Two arm pads for curls stand on one post of a weight bench. This part joins them to it. Datum: the post's axis at its sloping top.

- Post: steel box tube 45 x 45 x 1.5, its top cut at 45 degrees, so that its end face is 45 wide and 64 long.
- Each pad is 182 wide and 310 long, with two M8 nuts in its flat underside, 80 mm apart on the long centreline. Hand knobs with 20 mm studs go in from below.
- Each pad must shift sideways by at least 40 mm, in steps, without turning.
- Upper arms spread by roughly 10 degrees each from the upper end down, and the pads should follow them and fall away outward by about as much.
- Load: 300 N on each pad's centreline.
- Damp rooms, bare arms and hands nearby; 3,000 a year.

One folded plate can set both pad angles and needs no extra brackets. It is laser cut from 5 mm S235 and folded twice, with an inside radius of 5 mm.

The bend lines are 78 mm apart at mid-height and lean 9 degrees each, closer together at the upper end. Each wing folds down by 9 degrees. The bends thus give the pads their outward fall, and the hole pairs, which run parallel to the bend lines, give them their spread.

Each wing has three pairs of 9 mm holes, 105, 130 and 155 mm out from the bend, with 80 mm between the holes of a pair. A pad moves 50 mm in two steps and keeps its angle.

The plate is 110 mm along the slope, which leaves 23 mm beyond the post at both ends for the weld. With the pad outermost, the section at the post's wall sees 300 × 171.5 / 458 = 112 MPa. The outer corners are rounded, and the plate is powder coated with the post.

The part in CadQuery (millimetres):

```python
"""Curl plate."""

from math import cos, radians, sin, tan
import cadquery as cq

M8_HOLE = 9
PLATE_T, PLATE_H, PLATE_MID, WING_L, SPLAY, DROOP = 5, 110, 39, 186, 9, 9
WING_HOLES, WING_ROWS = (105, 130, 155), (-40, 40)
BEND_AXIS = cq.Location((0, PLATE_MID, -PLATE_T), (0, 0, 1), -SPLAY)
WING = BEND_AXIS * cq.Location((0, 0, 0), (1, 0, 0), -DROOP) * cq.Location((0, 0, PLATE_T))


def wing_spot(out, row):
    """A point of a wing: out along the plate from the bend, row up the bend."""
    return row - out * sin(radians(SPLAY)), out * cos(radians(SPLAY))


x, lean, root = PLATE_H / 2, PLATE_H / 2 * tan(radians(SPLAY)), PLATE_H / 2 / cos(radians(SPLAY))
plate = (
    cq.Workplane("XY")
    .polyline([(-x, -PLATE_MID - lean), (x, lean - PLATE_MID), (x, PLATE_MID - lean), (-x, PLATE_MID + lean)])
    .close()
    .extrude(PLATE_T)
)

# the bend's section stands upright on the bend axis
bend = (
    cq.Workplane(cq.Plane(BEND_AXIS * cq.Location((0, 0, 0), (1, 0, 0), 90)))
    .polyline([(-root, PLATE_T), (root, PLATE_T), (root, 2 * PLATE_T), (-root, 2 * PLATE_T)])
    .close()
    .revolve(DROOP, (0, 0, 0), (-1, 0, 0))
)

# the wing is made flat, then set at the end of the bend
wing = (
    cq.Workplane("XY")
    .polyline([(-root, 0), (root, 0), wing_spot(WING_L, root), wing_spot(WING_L - 2 * lean, -root)])
    .close()
    .extrude(PLATE_T)
    .edges("|Z")
    .edges("not <Y")
    .fillet(4)
    .faces(">Z")
    .workplane(origin=(0, 0, 0))
    .pushPoints([wing_spot(out, row) for out in WING_HOLES for row in WING_ROWS])
    .hole(M8_HOLE)
)
side = bend.union(cq.Workplane(obj=wing.val().moved(WING)))

result = plate.union(side).union(side.mirror("XZ"))
```
